A dispensing machine weighs its shots on a cell that reads 0.1 mg. The machine's extraction keeps the air moving, and this part keeps that air off the weighing cup.

- Datum: the top of the cell's housing, 40 mm across at its narrow side, of stainless steel.
- A fixed rim on it, 30 mm outside and 3 mm high, can centre the part.
- The weighing cup inside that rim is 26 mm across at its mouth and 9 mm high. Nothing may touch it.
- The needle comes down on the axis. It is 0.9 mm thick over its lowest 12.7 mm.
- The operator lifts the part off to empty the cup, without tools.
- Static charge must not build up near the cup.
- 150 a year.

A loose cap does the job: it lifts off without tools, and its weight rests on the housing and never on the weighing cup. The bore is 30.2 mm, so it drops over the 30 mm rim with 0.1 mm to spare a side. That centring leaves 2.1 mm all round the cup's mouth.

The cap is 14 mm high with a 2 mm roof, so the roof clears the cup by 3 mm. The needle's hole is 6 mm: about 2.5 mm free round the needle, but a small opening for a draught.

A plastic cap could hold a charge that pulls on a cell this fine. Bare aluminium standing on the steel housing leads it away. The cap is turned from 34 mm bar, drilled, bored, parted off and faced, with a wall of 1.9 mm.

CAD program (FreeCAD, mm):

```python
"""Scale shield."""

import FreeCAD as App
import Part
from FreeCAD import Vector

LID_PLAY = 0.2
SCALE_RIM = 30
SHIELD_D = 34
SHIELD_H = 14
SHIELD_T = 2
SHIELD_HOLE = 6


def barrel(d, z):
    """A cylinder on the z axis, between two z."""
    return Part.makeCylinder(d / 2, z[1] - z[0], Vector(0, 0, z[0]))


part = barrel(SHIELD_D, (0, SHIELD_H))
part = part.cut(barrel(SCALE_RIM + LID_PLAY, (0, SHIELD_H - SHIELD_T)))
part = part.cut(barrel(SHIELD_HOLE, (0, SHIELD_H)))

result = part
Part.show(result)
```
